The output end of an actuator: it joins two tubes to a robot's push rod and carries up to 1,740 N in both directions. 24 a year.

Origin: front face, on the rod's axis; rearward is positive.
- Tubes: 9.525 mm carbon, 19.5 mm left and right, starting at 4 mm. They are never taken out.
- Rod: 7 h7 shank, laid in from above. Its collar, 10 mm in diameter and 3 mm long, is centred at 8 mm and carries all the thrust.
- Two steel bars, 21.5 mm long and 6.35 mm wide, lie across the rod at 3.2 and 12.8 mm and press it down. Their M2.5 screws stand 6.5 mm each side of the axis, reach 8 mm below it and pull 1,000 N each.
- The shank must be supported from below along the block.
- Height available: 60 mm.

The rod has to drop in from above, so the upper half of a 16 x 16 mm bar is notched away over 22 mm, down to the axis. It is milled from 6061.

The shank lies in a half-round seat, 7 H7. This is reamed as a whole hole before the notch is cut, so it fits closely and props the shank when the screws pull.

A cross pocket, 3 mm wide and 5.5 mm deep, takes the collar. The lower half of the collar's face has 20 mm²: 1,740 N gives 87 MPa. Between the tubes the block is a beam, 16 mm deep along the thrust and 4.5 mm high under the seat: 1,740 x 39 / 4 over 192 mm³ is 88 MPa.

Each tube is glued in a blind socket, 9.7 mm wide and 12 mm deep, at about 2.4 MPa. The screw threads run through the 8 mm below the notch.

The part in build123d (millimetres):

```python
"""Output block."""

from build123d import *

OUTPUT_R = 19.5
SOCKET_D = 9.7
OUTPUTS = [(OUTPUT_R, 0), (-OUTPUT_R, 0)]
LEAD_IN = 0.3
MEDIUM = 2.5
BLOCK_T = 16
BLOCK_H = 16
NOTCH_W = 22
SEAT_D = 7  # reamed H7: as the screws bend the block, the seat closes on the shank, which props it
THRUST_POCKET = (13, 3, 5.5)  # across, along and deep
BLOCK_SOCKET = 12
BAR_PITCH = 9.6
BAR_SCREWS = 13
DOWN = (Align.CENTER, Align.CENTER, Align.MAX)


def seats(points, z, way):
    return Locations(*[Plane((x, y, z), x_dir=(1, 0, 0), z_dir=(0, 0, way)) for x, y in points])


def bore(d, depth):
    """A hole with a lead-in, down from the current places."""
    Cylinder(d / 2, depth, align=DOWN, mode=Mode.SUBTRACT)
    Cone(d / 2, d / 2 + LEAD_IN, LEAD_IN, align=DOWN, mode=Mode.SUBTRACT)


def hole(d, depth):
    Cylinder(d / 2, depth, align=DOWN, mode=Mode.SUBTRACT)


BAR_HOLES = [(y * BAR_SCREWS / 2, (BLOCK_T + x * BAR_PITCH) / 2) for x in (-1, 1) for y in (-1, 1)]

with BuildPart() as block:
    with BuildSketch():
        SlotCenterToCenter(2 * OUTPUT_R, BLOCK_H)
        Rectangle(NOTCH_W, BLOCK_H, align=(Align.CENTER, Align.MIN), mode=Mode.SUBTRACT)
        Circle(SEAT_D / 2, mode=Mode.SUBTRACT)
    extrude(amount=BLOCK_T)
    with seats(OUTPUTS, BLOCK_T, 1):
        bore(SOCKET_D, BLOCK_SOCKET)
    with Locations(*[Plane((x, 0, z), z_dir=(0, 1, 0)) for x, z in BAR_HOLES]):
        hole(MEDIUM, BLOCK_H / 2)
    # Pocket for the collar of the host's rod
    with BuildSketch(Plane.XZ), Locations((0, BLOCK_T / 2)):
        SlotOverall(*THRUST_POCKET[:2])
    extrude(amount=THRUST_POCKET[2], mode=Mode.SUBTRACT)

result = block.part
```
